Each wrist joint of a robot arm is closed by a removable lid over its electronics, 60 lids a year. The housing's rim is 76 mm in outside diameter, 3.5 mm thick and tilted by 8°; on it lies a foam gasket 3 mm thick, to be pressed to 2. Three M3 threaded spacers end 21.1 mm above the rim's centre, on a 28 mm radius at 60°, 180° and 300° from the rim's high side, and take M3 × 6 button screws with sealing washers 7 mm across and 0.5 thick; a circuit board lies 6 mm below their tops, with leads that need 5 mm above it. The arm works indoors beside people.

The lid carries no load, but it is opened for every repair and people touch it. It is printed in PA12 powder, with a 2 mm wall, and painted. The slanted rim costs nothing extra that way.

The inside of three bosses stands on the spacers. They set the height, so the screws can be tightened firmly while the gasket is still squeezed by just 1 mm. The lid's top is 4 mm above the spacers, and its inside is 8 mm above the board, 3 more than the leads need.

Each screw sits in a pocket 7.4 mm wide and 2.5 deep. Washer and head are 2.15 mm high together, so nothing stands out to catch a sleeve. Below the head 1.5 mm of nylon remain.

The side tapers in by 2 mm toward a top edge rounded to 6 mm. A bead 4 mm high stands out 0.8 mm round the lower edge.

CAD program (CadQuery, mm):

```python
"""Small cap. The origin lies on the joint's axis, 82.5 below the rim's centre; z looks up, toward the lid's top."""

from math import cos, radians, sin
import cadquery as cq

GASKET_GAP = 2
BOARD_T = 1.6
CAP_SEAT, CAP_BEAD = 2.5, (0.8, 4)  # depth of the seats of a cap's screws; how far its bead stands out, and its height
D, RIM, SLANT = 76, 82.5, 8
CAP_EDGE, CAP_TAPER = 6, 2
FLOOR = 76
POST_R, POSTS = 28, (20, 6)
POST_ANGLES = (60, 180, 300)
CLEARANCE = {3: 3.4}


def polar(r, angle):
    return r * cos(radians(angle)), r * sin(radians(angle))


def rim(offset):
    """The slanted face that the cap sits on; it is highest toward +x."""
    c, s = cos(radians(SLANT)), sin(radians(SLANT))
    plane = cq.Plane(origin=(0, 0, RIM), xDir=(c, 0, s), normal=(-s, 0, c))
    return cq.Workplane(plane).workplane(offset=offset)


board_z = FLOOR + POSTS[0]
top = board_z + BOARD_T + POSTS[1] + 4


def cap_body(wall=0.0):
    r = D / 2 - wall
    return (
        rim(GASKET_GAP - wall / 10)
        .ellipse(r / cos(radians(SLANT)), r)
        .copyWorkplane(cq.Workplane("XY", origin=(0, 0, top - wall)))
        .circle(r - CAP_TAPER)
        .loft(ruled=True)
        .faces(">Z")
        .edges()
        .fillet(CAP_EDGE - wall)
    )


posts = [polar(POST_R, a) for a in POST_ANGLES]

# the bead round the edge
bead = D / 2 + CAP_BEAD[0]
bead_wire = rim(GASKET_GAP).ellipse(bead / cos(radians(SLANT)), bead).val()
bead_ring = cq.Solid.extrudeLinear(bead_wire, [], cq.Vector(0, 0, CAP_BEAD[1]))

bosses = cq.Workplane("XY", origin=(0, 0, top - 4)).pushPoints(posts).circle(10.5 / 2).extrude(3)

lid = cap_body().union(cq.Workplane(obj=bead_ring)).cut(cap_body(2)).union(bosses)

result = (
    lid.copyWorkplane(cq.Workplane("XY", origin=(0, 0, top)))
    .pushPoints(posts)
    .cboreHole(CLEARANCE[3], 7.4, CAP_SEAT, depth=4)
)
```
